A humanoid's head needs a dark front mask, through which its stereo camera looks. One a robot, 30 a year.

Measure from the neck's pitch axis, with y rearward and z up. The camera's two barrels are at x = ±56, z = 99. They are 26 mm across and end at y = −66, with domed glass reaching y = −67. Each needs a free view of at least 40° all round its axis.

The mask fills the head's front ahead of y = −44, from the chin to z = 146, with a corner of 26 mm radius, seen from the side, where its rear and top edges meet, and continues the head's surface, which is about 208 mm wide and reaches y = −94 at its fullest. The part below and beside it offers four lugs at y = −44, for small tapping screws at (±32, 40) and (±76, 68) in x and z. The part above ends at z = 146.3, a seam of 0.3 mm over the mask's top edge, and is screwed down into it at x = ±41, y = −81.

It must come off from the front, for cleaning the lenses.

The view of the lenses shapes this part. Round each one I put a solid boss and sink a stepped well into it: 27 mm across at the barrel, which leaves 0.5 mm all round, then 40 and 54 mm toward the front. The surface stands farthest forward on the side toward the nose, at about y = −93. From the glass at −67 the free angle there is atan(27 / 26) = 46°, and it is wider elsewhere.

The rest is a skin 2.5 mm thick that follows the head. With double curvature and 30 pieces a year I have it sintered in nylon and painted black.

Four bosses stand on the lugs. Their screws go in from the front through narrow wells, so the mask can be drawn straight off once the two brow screws are out too. Those come down from the part above and bite into 1.7 mm holes in two thicker bosses under the top edge.

The part in build123d (millimetres):

```python
"""Visor."""

import math
from bisect import bisect
from functools import cache
from itertools import accumulate
from types import SimpleNamespace as Sizes
from build123d import *

RIGHT, LEFT = -1, 1
SIDES = {RIGHT: "right", LEFT: "left"}
SEAM = 0.3
TAPPER = Sizes(clear=2.6, pilot=1.7, head=4.8, boss=7, mouth=4)  # round a 2.2 self-tapping screw
LENS_X = 56
LENS_Z = 99
HEAD_ROWS = [(31, -28, 28, -68, -40, 2.4, -54), (38, -50, 50, -80, -22, 2.3, -48), (51, -73, 73, -87, 14, (2.3, 2.4), -34), (62, -86, 86, -90, 62, (2.3, 2.7), -18), (82, -98, 98, -93, 88, (2.3, 3), -8),
             (110, -104, 104, -94, 97, (2.3, 3.2), -7), (142, -100, 100, -89, 92, (2.3, 3.1), -7), (168, -85, 85, -75, 77, (2.3, 2.8), -5),
             (189, -60, 60, -51, 53, 2.4, -2), (201, -26, 26, -21, 22, 2.2, 0)]
HEAD = Sizes(wall=2.5, seam_y=-13, seam_z=121, visor_y=-44, visor_top=146, eye=27, eye_floor=-64, ear_z=101, ear_x=98, brow_mouths=((3.1, -100), (3.1, -80)),
             visor_screws=((-32, 40), (32, 40), (-76, 68), (76, 68)), jaw_screws=((-76, -25), (76, -25)), back_screws=((-30, 81), (30, 81)),
             crown_screw=(-33, 127), brow=((-41, -81), (41, -81)), plate_back=60, frame_screws=((14, -7), (14, 7)), flange=7, camera_screws=((-40, -42), (40, -42)))
CUT, KEEP = Mode.SUBTRACT, Mode.INTERSECT
DOWN, UP = (Align.CENTER, Align.CENTER, Align.MAX), (Align.CENTER, Align.CENTER, Align.MIN)
SIDE = Plane.YZ  # sketches in (y, z)
UPRIGHT = Plane(origin=(0, 0, 0), x_dir=(0, 0, 1), z_dir=(0, 1, 0))  # rows of (z, x0, x1, y0, y1)
LENGTHWISE = Plane(origin=(0, 0, 0), x_dir=(0, 1, 0), z_dir=(0, 0, 1))  # rows of (y, x0, x1, z0, z1)
FACING = {"+X": Rot(0, 90, 0), "-X": Rot(0, -90, 0), "+Y": Rot(-90, 0, 0), "-Y": Rot(90, 0, 0), "+Z": Rot(0, 0, 0), "-Z": Rot(180, 0, 0)}


def on(face, level, spots=((0, 0),)):
    """Places on a face that looks along +X, -Y and so on; spots hold the two other coordinates."""
    k = "XYZ".index(face[1])
    return [Pos(*spot[:k], level, *spot[k:]) * FACING[face] for spot in spots]


def raised(seats, by):
    return [seat * Pos(0, 0, by) for seat in seats]


def outline(corners, plane=Plane.XY):
    """A sketch through corners (u, v), or (u, v, radius) where they are rounded."""
    with BuildSketch(plane) as sketch:
        with BuildLine():
            Polyline(*[c[:2] for c in corners], close=True)
        make_face()
        for u, v, radius in (c for c in corners if len(c) > 2):
            fillet(sketch.vertices().sort_by_distance((u, v, 0))[0], radius)
    return sketch.sketch


def oblong(u0, u1, v0, v1, radius, plane=Plane.XY):
    return outline([(u0, v0, radius), (u1, v0, radius), (u1, v1, radius), (u0, v1, radius)], plane)


def bosses(places, d, height):
    with Locations(*places):
        Cylinder(d / 2, height, align=UP)


def holes(places, d, depth, lead_in=0):
    with Locations(*places):
        Cylinder(d / 2, depth, align=DOWN, mode=CUT)
        if lead_in:
            Cone(d / 2, d / 2 + lead_in, lead_in, align=DOWN, mode=CUT)


def wells(places, d, height=150):
    """The way for a screw and its driver, outward from the seat of its head."""
    with Locations(*places):
        Cylinder(d / 2, height, align=UP, mode=CUT)


def section(x, y0, y1, z0, z1, n, mid):
    """The outline across X at x, widest at mid. n: 2 an ellipse, 3 full, 6 nearly square; (above, below)."""
    y, half, edges = (y0 + y1) / 2, (y1 - y0) / 2, []
    for high, power in zip((z1 - mid, z0 - mid), n):
        turns = [k * math.pi / 400 for k in range(401)]
        rise = [abs(math.sin(t)) ** (2 / power) if 0 < k < 400 else 0 for k, t in enumerate(turns)]
        fine = [Vector(x, y + half * math.copysign(abs(math.cos(t)) ** (2 / power), math.cos(t)), mid + high * r) for t, r in zip(turns, rise)]
        run = [0, *accumulate((b - a).length for a, b in zip(fine, fine[1:]))]
        spots = [(bisect(run, s := run[-1] * k / 12) - 1, s) for k in range(1, 12)]
        points = [fine[0], *(fine[i] + (fine[i + 1] - fine[i]) * ((s - run[i]) / (run[i + 1] - run[i])) for i, s in spots), fine[-1]]
        ways = [Vector(0, 0, way * high).normalized() * (run[-1] / 12) for way in (1, -1)]
        edges.append(Edge.make_spline(points, ways, parameters=list(range(13)), scale=False))
    return Wire(edges)


def evened(rows, count):
    """Rows at even steps, on curves that pass through the given ones and never overshoot them."""
    flat = [(*r[:5], *(r[5] if isinstance(r[5], tuple) else (r[5], r[5])), r[6]) for r in rows]
    steps = [math.hypot(b[0] - a[0], max(abs(v - u) for u, v in zip(a[1:5], b[1:5]))) for a, b in zip(flat, flat[1:])]
    rates = [[(v - u) / h for u, v in zip(a, b)] for a, b, h in zip(flat, flat[1:], steps)]
    slopes = [rates[0], *([2 * p * q / (p + q) if p * q > 0 else 0 for p, q in zip(a, b)] for a, b in zip(rates, rates[1:])), rates[-1]]
    out = []
    for i in range(count):
        s, k = i * sum(steps) / (count - 1), 0
        while k < len(steps) - 1 and s > steps[k]:
            s, k = s - steps[k], k + 1
        t, h = s / steps[k], steps[k]
        r = [(1 + 2 * t) * (1 - t) ** 2 * a + t * (1 - t) ** 2 * h * p + t * t * (3 - 2 * t) * b + t * t * (t - 1) * h * q
             for a, b, p, q in zip(flat[k], flat[k + 1], slopes[k], slopes[k + 1])]
        out.append((*r[:5], (r[5], r[6]), r[7]))
    return out


@cache
def lofted(rows, wall, ends, at):
    first, last = rows[0][0], rows[-1][0]
    start, end = (first + wall * ends[0], last - wall * ends[1])
    rows = [(start + (r[0] - first) * (end - start) / (last - first), r[1] + wall, r[2] - wall, r[3] + wall, r[4] - wall, *r[5:]) for r in rows]
    plane = LENGTHWISE if at == "y" else UPRIGHT
    return Solid.make_loft([plane * section(*r) for r in evened(rows, 2 * len(rows))])


def skin(rows, wall=0, ends=(1, 1), along="z"):
    """A smooth body through rows. With a wall: the room inside it, closed (1) or open (-1) at each end."""
    return lofted(tuple(rows), wall, ends, along)


def pillars(places, d, within, height=150):
    """Bosses that rise from their places to the wall of a shell."""
    with BuildPart(mode=Mode.PRIVATE) as rods:
        bosses(places, d, height)
        add(within, mode=KEEP)
    add(rods.part)


@cache
def head_shell():
    with BuildPart() as shell:
        add(skin(HEAD_ROWS))
        add(skin(HEAD_ROWS, HEAD.wall), mode=CUT)
        extrude(oblong(-36, 36, -30, 44, 12, Plane.XY.offset(10)), amount=56, mode=CUT)
    return shell.part


def visor_zone(grow):
    y, top = HEAD.visor_y + grow, HEAD.visor_top + grow
    return outline([(-120, 10), (y, 10), (y, top, 26 + grow), (-120, top)], SIDE)


VISOR_SEATS = on("-Y", HEAD.visor_y, HEAD.visor_screws)


def tapping_seats(places, floor):
    seats = [place * Pos(0, 0, floor) for place in places]
    holes(seats, TAPPER.clear, floor)
    wells(seats, TAPPER.head)


BROW_SCREWS = on("+Z", HEAD.visor_top + SEAM, HEAD.brow)

eyes = on("-Y", HEAD.eye_floor + 3, [(s * LENS_X, LENS_Z) for s in SIDES])
with BuildPart() as visor:
    add(head_shell())
    extrude(visor_zone(0), amount=120, both=True, mode=KEEP)
    pillars(VISOR_SEATS, TAPPER.boss, skin(HEAD_ROWS, 1))
    pillars(eyes, 2 * HEAD.eye + 4, skin(HEAD_ROWS, 1))
    tapping_seats(VISOR_SEATS, 3)
    brow = raised(BROW_SCREWS, -SEAM)
    pillars(raised(brow, -9), TAPPER.boss + 3, skin(HEAD_ROWS, 1), 9)
    holes(brow, TAPPER.pilot, 8)
    for eye in eyes:  # a stepped well round each lens
        wells([eye], 27)
        wells([eye * Pos(0, 0, 3)], 2 * HEAD.eye - 14)
        wells([eye * Pos(0, 0, 7)], 2 * HEAD.eye)

result = visor.part
```
